A robot's gripper is built on this base, which lies on a square face board, 76.9 mm a side with its clipped corners on x and y, stays within the modules' pitch of 101.6 mm, and takes the pull of a turning key, with 3 N m of tilt on the foot. From the key's axis, the board has M2 screws at 38.6 mm and connector blocks 4.4 mm square at 43.8 mm along x and y, magnets of 4.76 mm diameter at 42.4 and ±6.1 mm, and three soldered wires 2.5 mm apart at x = 32; eight guide fingers, 8 mm wide, grip the base's edges at 31 mm radius on the 45° lines, 11.5 mm to either side. A small servo, 29 by 13 mm, passes through with its centre at x = -8 and its screws at x = 9.5 and -25.5, a retainer is screwed on from below at (±8, ±13.6), and a circuit board hangs from (±8, 25.6). The year's need is 12.

All the neighbours meet this base through holes in one plane, so it can be a flat sheet. I cut it by laser from 3 mm acetal, a thickness that also takes a 3 mm brass insert wherever a screw ends in it.

Apart from the servo's window, the plate is closed in the middle. The key's load comes in through the four retainer screws near the centre and leaves at the face's corners, and an open frame would have nothing between them.

The servo's window has 0.2 mm of play on each side. The fingers sit in notches 8.3 mm wide, open at the edge, so they slide in from outside and hook over the sheet. A tongue 14.7 mm wide remains between the two notches of each side.

The connector blocks stand in clear holes, and the magnets have holes of 4.9 mm over them. A 9 by 3 mm slot lies over the solder joints of the wires.

The model, in OpenSCAD:

```openscad
// Gripper plate.

$fn = 96;

PITCH = 101.6;
HALF = PITCH / 2;
OUTER = 54.4;  // the outline's edges, drawn on past the clipped tips, meet the x and y axes here
MAGNET_R = 42.4;
MAGNET_Y = 6.1;
MAGNET_HOLE = 4.9;
CONTACT_R = 43.8;
CONTACT_BODY = 4.4;
SCREW_R = 38.6;
M2_CLEAR = 2.2;
M2_INSERT = 3;
TONGUE_R = 32;
TONGUE_W = 10;
CORNERS = [0, 90, 180, 270];
SERVO_ROOM = 0.2;
MINI_L = 29;
MINI_W = 13;
MINI_NOSE = 6.5;
MINI_MID = MINI_NOSE - MINI_L / 2;
MINI_HOLES = [for (x = [17.5, -17.5]) [MINI_MID + x, 0]];
PLATE_T = 3;
FINGER_W = 8;
FINGER_Y = 11.5;
FINGER_ROOT = 31;
RETAINER_SCREWS = [for (x = [8, -8], y = [13.6, -13.6]) [x, y]];
GRIPPER_BOARD_Y = 20;
NODE_HOLES = [[8, 5.6], [-8, 5.6]];

// A face's outline: a square on its corner, with clipped tips.
module diamond(tip_x, tip_y) {
    wx = OUTER - tip_x;
    wy = OUTER - tip_y;
    polygon([
        [tip_x, -wx], [tip_x, wx], [wy, tip_y], [-wy, tip_y],
        [-tip_x, wx], [-tip_x, -wx], [-wy, -tip_y], [wy, -tip_y]
    ]);
}

// Two magnets at each corner, one on either side of its axis.
module magnet_spots() {
    for (a = CORNERS, hand = [1, -1])
        rotate(a) translate([MAGNET_R, hand * MAGNET_Y]) children();
}

module finger_spots() {
    for (a = CORNERS, y = [FINGER_Y, -FINGER_Y])
        rotate(a + 45) translate([0, y]) children();
}

module corner_spots(r) {
    for (a = CORNERS)
        rotate(a) translate([r, 0]) children();
}

module at(spots) {
    for (p = spots)
        translate(p) children();
}

module slot(length, width) {
    hull()
        for (y = [1, -1])
            translate([0, y * (length - width) / 2]) circle(d = width);
}

linear_extrude(PLATE_T)
    difference() {
        diamond(HALF - 0.3, HALF - 0.3);
        magnet_spots()
            circle(d = MAGNET_HOLE);
        corner_spots(CONTACT_R)
            square(CONTACT_BODY + 0.4, center = true);
        corner_spots(SCREW_R)
            circle(d = M2_INSERT);
        finger_spots()
            translate([FINGER_ROOT - 0.15, -(FINGER_W + 0.3) / 2])
                square([10, FINGER_W + 0.3]);
        translate([MINI_MID, 0])
            square([MINI_L + 2 * SERVO_ROOM, MINI_W + 2 * SERVO_ROOM], center = true);
        at(RETAINER_SCREWS)
            circle(d = M2_CLEAR);
        at(MINI_HOLES)
            circle(d = M2_INSERT);
        translate([0, GRIPPER_BOARD_Y])
            at(NODE_HOLES)
                circle(d = M2_INSERT);
        translate([TONGUE_R, 0])
            slot(TONGUE_W - 1, 3);  // over the wires' solder joints
    }
```
